Three identical frame members, 1,200 a year, run along the edges of a converter case from its thick back plate to its side sheet, 165.4 mm apart, and hold the sheets that meet at each edge. Distances along it count from the back plate: the horizontal sheet's M3 screws are at 56 and 140 mm, 4.8 mm in from the upright sheet, and the upright sheet's are at 21 and 158 mm, 13.3 mm from the horizontal one. One M3 screw enters each end, 4.8 mm from both sheets; all screws reach 7.3 to 8.1 mm in, the upright sheet lies to the left on one edge and to the right on another, and the three together carry the sheets and what is fixed to them, about 2.5 kg.

The threads decide the section, as the load is only about 25 N on all three. The member is sawn from 9.525 x 19.05 mm bar of 6061-T6, then drilled and tapped, so no outside face needs milling.

The end screw lies in the half of the bar next to the horizontal sheet, and the upright sheet's screws lie in the other half. In a bar only 9.5 mm high they would collide, because one of those screws is 7.3 mm from the end and the end hole is deeper than that. Here 5.6 mm of metal stays between the two holes.

The upright sheet's holes are tapped right through the 9.525 mm width. The screw can then enter from either side, so one design serves left and right edges, and its 7.3 mm does not come out at the back. The other threads are 9 mm deep under the horizontal sheet and 10 mm in the ends, more than the screws reach.

The model, in CadQuery:

```python
"""Rail. x is measured in the case: the back plate's end is at x = -181.94, the side sheet's at x = -347.34.
The horizontal sheet lies on the face z = 0, and the bar hangs below it."""

import cadquery as cq

PITCH = {3: 0.5, 4: 0.7, 5: 0.8, 6: 1, 8: 1.25}
CORE = {3: 2.5, 4: 3.3, 5: 4.2, 6: 5, 8: 6.8}
PLATE_T = 7.94
CASE_X0 = -350
CASE_X1 = -174
CASE_H = 272
PANEL_T = 2.66
INNER_X0 = CASE_X0 + PANEL_T
INNER_X1 = CASE_X1 - PLATE_T
INNER_TOP = CASE_H - PANEL_T
BAR = 9.525
BAR_H = 19.05
TOP_SCREW_X = (-322, -238)
FACE_SCREW_X = (-340, -203)
FACE_SCREW_Z = 256

CENTRE = [(0, 0)]
RAIL_TAPS = [
    (cq.Plane.XY(), [(x, 0) for x in TOP_SCREW_X], 3, 9),
    (cq.Plane.XZ(origin=(0, -BAR / 2, 0)), [(x, FACE_SCREW_Z - INNER_TOP) for x in FACE_SCREW_X], 3, BAR),
    (cq.Plane((INNER_X0, 0, -BAR / 2), (0, -1, 0), (-1, 0, 0)), CENTRE, 3, 10),
    (cq.Plane((INNER_X1, 0, -BAR / 2), (0, 1, 0), (1, 0, 0)), CENTRE, 3, 10),
]


def drill(body, *patterns):
    for face, points, d, depth in patterns:
        holes = cq.Workplane(face).pushPoints(points)
        thread = holes.circle(d / 2).extrude(-depth, combine=False)
        core = holes.circle(CORE[d] / 2).extrude(-(depth + 3 * PITCH[d]), combine=False)
        body = body.cut(thread).cut(core)
    return body


rail = (
    cq.Workplane("XY", origin=((INNER_X0 + INNER_X1) / 2, 0, 0))
    .rect(INNER_X1 - INNER_X0, BAR)
    .extrude(-BAR_H)
)
rail = drill(rail, *RAIL_TAPS)

result = rail
```
